- Left side of a robot's upper hull, IP65; outer face 225 mm from the centre plane.
- Positions are (x forward, z above ground).
- Permanently joined to its neighbours, all of aluminium 5052: a top plate at z = 476, a front wall at x = 547, and a rear wall that follows (0, 706.5), (−14, 686), (−470, 609), (−592, 566), (−592, 476).
- The deck's foam seal, 10 mm wide, lies at z = 706.5, its middle 16 mm inboard; M4 deck screws on that line at x = 40, 190, 340, 490.
- Outside: a holder, x 361 to 529, with M4 screws at x 390 and 500, z 615 and 680; cover standoffs M4 at x −422, −293, −164, z 540; an M4 thread for accessories at x 516, z 488, closed by a screw until it is used.
- Inside: a cable clamp, M4 at x 446 and 520, z 536.
- Needs an air inlet for a 120 mm fan inside (screws 105 mm square) and a filter 200 × 160 mm outside.
- Loads: 40 kg on the deck; 10 kg in the holder, 125 mm out.
- 50 a year.

One laser-cut sheet of 2 mm 5052 with a single bend does all of this. The outline follows the rear wall's line, so the two meet edge to edge for welding.

The bend turns a 26 mm lip inward along the top. It stiffens the edge under the deck's load, and it is wide enough for the seal and its screws 16 mm in. Its ends are cut at 45° to meet the lips of the front and rear walls.

The inlet is a 116 mm hole at x = 240, z = 610, with four 4.5 mm holes for screws that go through fan and wall into the filter. There the filter ends at x = 340, 21 mm behind the holder.

Where the deck and the cover are fixed from outside, the sheet gets 5.4 mm holes for pressed-in closed nuts, which don't leak. There is one more at x = 516, z = 488. Holder and clamp have plain 4.5 mm holes, which would let water in, so each of their six screws gets a bonded seal under its head.

CAD program (build123d, mm):

```python
"""Left wall."""

import math
from functools import cache
from build123d import *

CLEAR = {3: 3.4, 4: 4.5, 5: 5.5, 6: 6.6, 8: 9.0, 10: 11.0, 12: 12.5}
CLINCH = {3: (4.2, 6.3, 1.5), 4: (5.4, 7.9, 2), 5: (6.4, 8.7, 2), 6: (8.7, 11, 4)}  # hole, body, height
FOAM_GAP = 2
HULL_BACK = -600
LEDGE_Z = 478
STRIP_T = 2
NOSE_TOP = LEDGE_Z - STRIP_T
WALL_Y, WALL_FRONT, WALL_T, WALL_LIP = 225, 547, 2, 26
SKIN_T = 1.5
DECK_Z = 710
DECK_SCREWS = [(x, s * 209) for s in (-1, 1) for x in (40, 190, 340, 490)]
FAIRING_KNEE = -470
FAIRING_TAIL = (-585, 580)
FAIRING_SCREWS = [(x, 540) for x in (-422, -293, -164)]
HOLDER_X = 445
HOLDER_SCREWS = [(HOLDER_X + x, z) for x in (-55, 55) for z in (615, 680)]
SENSOR, SENSOR_X, SENSOR_Z, GLAND_X, GLAND_Z = (96, 46, 90), (37, 166, 295), 645, (62, 189, 316), 563
SENSOR_EAR = (15, 18, 3)  # on each side: reach, height, thickness
WALL_SCREWS, WALL_FOOT_SCREW = [(446, 536), (520, 536)], (516, 488)
FAN_PITCH = 105
FAN_BORE = 116
FAN_AT = (240, 610)


def four(x, y):
    return [(a * x, b * y) for a in (-1, 1) for b in (-1, 1)]


def chamfered(points):
    """The outline with a chamfer at each point that has a third number."""
    out = []
    for k, (r, z, *size) in enumerate(points):
        if not size:
            out.append((r, z))
            continue
        for a, b, *_ in (points[k - 1], points[(k + 1) % len(points)]):
            run = math.hypot(a - r, b - z)
            out.append((r + (a - r) * size[0] / run, z + (b - z) * size[0] / run))
    return out


def rounded(points, plane=Plane.XY):
    """A sketch of the outline, with a radius at each point that has a third number."""
    with BuildSketch(plane) as outline:
        with BuildLine():
            Polyline(*[p[:2] for p in points], close=True)
        make_face()
        for x, y, *radius in points:
            if radius:
                fillet(outline.vertices().sort_by_distance((x, y, 0))[0], radius[0])
    return outline.sketch


def half_section(profile):
    """The sketch that a turned piece is revolved from: (radius, z, chamfer)."""
    return rounded(chamfered(profile), Plane.XZ)


def turned(profile):
    with BuildPart() as piece:
        revolve(half_section(profile), Axis.Z)
    return piece.part


@cache
def plain(d, depth):
    """Cutters go down from z = 0."""
    return turned([(0, 0), (d / 2, 0), (d / 2, -depth), (0, -depth)])


def cutters(cutter, plane, points):
    """Copies of a cutter at points of a plane, pointing into it."""
    return [plane.location * Pos(*p) * cutter for p in points]


def top(z):
    return Plane.XY.offset(z)


def normal_of(points):
    return sum((a.cross(b) for a, b in zip(points, points[1:] + points[:1])), Vector()).normalized()


def panels(facets, out, t, r, beside=(), stands=None, relief=0):
    """Works out a folded piece from the facets of its outer face; the first one looks toward out.

    Each further facet is bent from the first earlier one with which it shares an edge. Other shared edges, also
    those with the facets beside it, are corner seams for welding. stands: the plane that its foot is welded on.
    relief: how far a bend stops short of a corner where it meets another.
    Gives the flat panels (corners, normal) and the bends (parent, child, start, end, way across the parent, angle).
    """
    facets = [[Vector(p) for p in f] for f in (*facets, *beside)]
    count = len(facets) - len(beside)
    sides = lambda f: list(zip(f, f[1:] + f[:1]))
    has = lambda f, a, b: any((p - a).length + (q - b).length < 1e-6 for p, q in sides(f))
    if normal_of(facets[0]).dot(Vector(out)) < 0:
        facets[0].reverse()
    parent = {}
    for k, facet in enumerate(facets[1:], 1):
        parent[k], a, b = next((j, a, b) for j in range(k) for a, b in sides(facets[j]) if has(facet, a, b) or has(facet, b, a))
        if has(facet, a, b):
            facet.reverse()
    normals, flats, edges = [normal_of(f) for f in facets], [], {}
    for k, (facet, n) in enumerate(zip(facets[:count], normals)):
        lines = []
        for i, (a, b) in enumerate(sides(facet)):
            along, back = (b - a).normalized(), 0
            inward = n.cross(along)
            other = next((j for j, f in enumerate(facets) if j != k and has(f, b, a)), None)
            if other is not None:
                angle = math.atan2(n.cross(normals[other]).dot(along), n.dot(normals[other]))
                if max(k, other) < count and (parent.get(k) == other or parent.get(other) == k):
                    back = (r + t * (angle > 0)) * math.tan(abs(angle) / 2)
                    edges[k, other] = i, inward, angle
                else:
                    back = t * math.tan(max(angle, 0) / 2) + 0.15
            elif stands and max(abs((p - stands.origin).dot(stands.z_dir)) for p in (a, b)) < 1e-6:
                back = t * max(n.dot(stands.z_dir), 0) / inward.dot(stands.z_dir)
            lines.append((a + inward * back, along, inward))
        flats.append(([p + u * ((q - p).dot(w) / u.dot(w)) for (p, u, _), (q, _, w) in zip(lines[-1:] + lines[:-1], lines)], n))
    bends, ends = [], [p for k in range(1, count) for p in sides(facets[parent[k]])[edges[parent[k], k][0]]]
    for k in range(1, count):
        i, inward, angle = edges[parent[k], k]
        a, b = sides(flats[parent[k]][0])[i]
        along = (b - a).normalized()
        low, high = sorted((p - a).dot(along) for p in sides(flats[k][0])[edges[k, parent[k]][0]])
        short = [relief * (sum((p - q).length < 1e-6 for q in ends) > 1) for p in sides(facets[parent[k]])[i]]
        bends.append((parent[k], k, a + along * (max(low, 0) + short[0]), a + along * (min(high, (b - a).length) - short[1]), -inward, angle))
    return flats, bends


def folded(facets, out, t, r, **more):
    """The solid of a folded piece: its panels, and a bend of inside radius r between them."""
    flats, bends = panels(facets, out, t, r, **more)
    solids = [Solid.extrude(Face(Wire.make_polygon(corners)), n * -t) for corners, n in flats]
    for parent, _, a, b, _, angle in bends:
        n = flats[parent][1]
        axis = Axis(a - n * (r + t), b - a) if angle > 0 else Axis(a + n * r, a - b)
        solids.append(Solid.revolve(Face(Wire.make_polygon([a, b, b - n * t, a - n * t])), math.degrees(abs(angle)), axis))
    return solids[0].fuse(*solids[1:], tol=1e-4).clean()


def side(y):
    """A plane along the robot that looks toward -y: its x is forward, its y up."""
    return Plane((0, y, 0), x_dir=(1, 0, 0), z_dir=(0, -1, 0))


FAN_SCREWS = four(FAN_PITCH / 2, FAN_PITCH / 2)


def air_way(plane, thickness):
    """Cutters for the opening and the screws under an air filter."""
    return cutters(plain(FAN_BORE, thickness), plane, [(0, 0)]) + cutters(plain(CLEAR[4], thickness), plane, FAN_SCREWS)


WALL_TOP = DECK_Z - SKIN_T - FOAM_GAP
WALL_BACK = HULL_BACK + 8
WALL_STEP, WALL_KNEE, WALL_TAIL = (-14, 686), (FAIRING_KNEE, 609), (WALL_BACK, FAIRING_TAIL[1] - 14)  # the rear wall's line, under the cover


def wall_fold(s):
    y, lip = s * WALL_Y, s * (WALL_Y - WALL_LIP)
    face = [(WALL_BACK, NOSE_TOP), (WALL_FRONT, NOSE_TOP), (WALL_FRONT, WALL_TOP), (0, WALL_TOP), WALL_STEP, WALL_KNEE, WALL_TAIL]
    top_lip = [(WALL_FRONT, y, WALL_TOP), (0, y, WALL_TOP), (WALL_LIP, lip, WALL_TOP), (WALL_FRONT - WALL_LIP, lip, WALL_TOP)]
    return dict(facets=[[(x, y, z) for x, z in face], top_lip], out=(0, s, 0), t=WALL_T, r=2)


SENSOR_HOLES = [(s * (SENSOR[0] + SENSOR_EAR[0]) / 2, 0) for s in (-1, 1)]
SENSOR_SCREWS = [(x + u, SENSOR_Z) for x in SENSOR_X for u, _ in SENSOR_HOLES]
GLANDS = [(x, GLAND_Z) for x in GLAND_X]
s = 1

with BuildPart() as panel:
    add(folded(**wall_fold(s)))
    face = side(min(s * WALL_Y, s * (WALL_Y - WALL_T)))
    add(cutters(plain(CLINCH[4][0], WALL_T), face, [*FAIRING_SCREWS, WALL_FOOT_SCREW]) + cutters(plain(CLEAR[4], WALL_T), face, HOLDER_SCREWS + WALL_SCREWS), mode=Mode.SUBTRACT)
    add(cutters(plain(CLINCH[4][0], WALL_T), top(WALL_TOP), [p for p in DECK_SCREWS if p[1] * s > 0]), mode=Mode.SUBTRACT)
    if s < 0:
        add(cutters(plain(CLINCH[4][0], WALL_T), face, SENSOR_SCREWS) + cutters(plain(16.4, WALL_T), face, GLANDS), mode=Mode.SUBTRACT)
    else:
        add(air_way(face.shift_origin(face.from_local_coords(FAN_AT)), WALL_T), mode=Mode.SUBTRACT)

result = panel.part
```
